We need a stiffener for the feet of a four-column gantry. Each column is a 200 mm square steel tube with 8 mm walls, standing in the middle of a 520 mm square, 25 mm thick base plate. One stiffener stands upright on the centre line of each column face, so there are 16 a machine and 640 a year.

When the bridge runs into its end bumper, a foot sees about 9 kN m of tipping moment. That pulls up on a row of anchors 120 mm out from the column's face with 22 kN. The nearest anchor is 75 mm to the side of the stiffener's centre line and needs room for an M20 nut and a spanner.

The column is welded to the plate all round, and that weld must stay whole. People walk close by, so mind the corner at shin height.

The stiffener has to carry 22 kN over 120 mm without letting the base plate bend. Bare, the 25 mm plate would give about 0.09 mm at the anchors, which sways the column's head by roughly half a millimetre.

I cut it from 12 mm S355 by laser and weld it to column and plate. It is 150 mm long, which leaves 10 mm of base plate beyond its toe for the weld. It is 385 mm high, so the force enters the thin column wall over a long seam. Bending at the column is 22,000 x 120/(12 x 375²/6) = 9 MPa, so stiffness sets the size and not strength.

A 10 mm snipe at the inner corner passes over the column's weld. The outer edge slopes up to a 35 mm wide tip, and the tip's corner has a 28 mm radius so that nobody catches on it. The anchor keeps 69 mm from its centre to the gusset's face.

The model, in build123d:

```python
"""Foot gusset, drawn lying flat: x runs out from the column's face, y up from the base plate's top, and z = 6 is the centre line of the column's face."""

from collections import namedtuple
from functools import cache
from build123d import *

Plate = namedtuple("Plate", "length width thick")
GUSSET, GUSSET_TIP, TIP_ROUND = Plate(150, 385, 12), 35, 0.8  # the round is a share of the tip
Z = Vector(0, 0, 1)


def outline(points):
    return Face(Wire.make_polygon(points))


def gusset(plate, tip, snipe=10):
    with BuildPart() as web:
        extrude(outline([(snipe, 0), (plate.length, 0), (plate.length, snipe), (tip, plate.width), (0, plate.width), (0, snipe)]), plate.thick, Z)
        fillet(web.edges().filter_by(Axis.Z).group_by(Axis.Y)[-1].sort_by(Axis.X)[-1], TIP_ROUND * tip)
    return web.part


@cache
def make_foot_gusset():
    return gusset(GUSSET, GUSSET_TIP)


result = make_foot_gusset()
```
